- Closes the free end of a jib on which a tool balancer slides by hand.
- The jib is a 40 × 40 mm aluminium profile with an 8 mm slot in each side. Its sawn end is square and can be tapped on the axis.
- The balancer's slider runs in the lower slot. Its head lies 8 to 16 mm below the jib's axis and is 20 mm wide.
- The cap is the slider's end stop. An operator may pull against it with 100 N.
- It must come off, so that the slider can be changed.
- The end is above head height in a welding hall. 30 a year.

This is a lid that also has to stop a slider, so it must cover the slot and not bend. A square of S235 plate, 42 × 42 × 4 mm, does both.

It stands 1 mm over the profile on every side, which hides the sawn edge and tolerates a screw that sits slightly off centre. The corners have a 3 mm radius, so nobody is scratched when reaching up.

One 6.6 mm hole in the middle takes an M6 screw into the end of the jib. The slider pushes about 12 mm below the screw, and the cap leans on the profile's upper edge, 20 mm above it. The screw then holds 100 × 32 / 20 = 160 N, which is little for M6. A plastic plug would cost less but could be pushed out, and the balancer would follow it.

CAD program (FreeCAD, mm):

```python
"""Jib cap."""

import FreeCAD as App
import Part
from FreeCAD import Vector

CLEAR = {3: 3.4, 4: 4.5, 5: 5.5, 6: 6.6, 8: 9, 10: 11, 12: 13.5, 16: 17.5, 20: 22}
JIB = 40
JIB_CAP_T = 4


def plate(length, width, thickness, corner=5, x=0, y=0):
    box = Part.makeBox(length, width, thickness, Vector(x - length / 2, y - width / 2, 0))
    uprights = [e for e in box.Edges if e.BoundBox.ZLength > thickness / 2]
    return box.makeFillet(corner, uprights)


part = plate(JIB + 2, JIB + 2, JIB_CAP_T, 3)
part = part.cut(Part.makeCylinder(CLEAR[6] / 2, JIB_CAP_T))

result = part
Part.show(result)
```
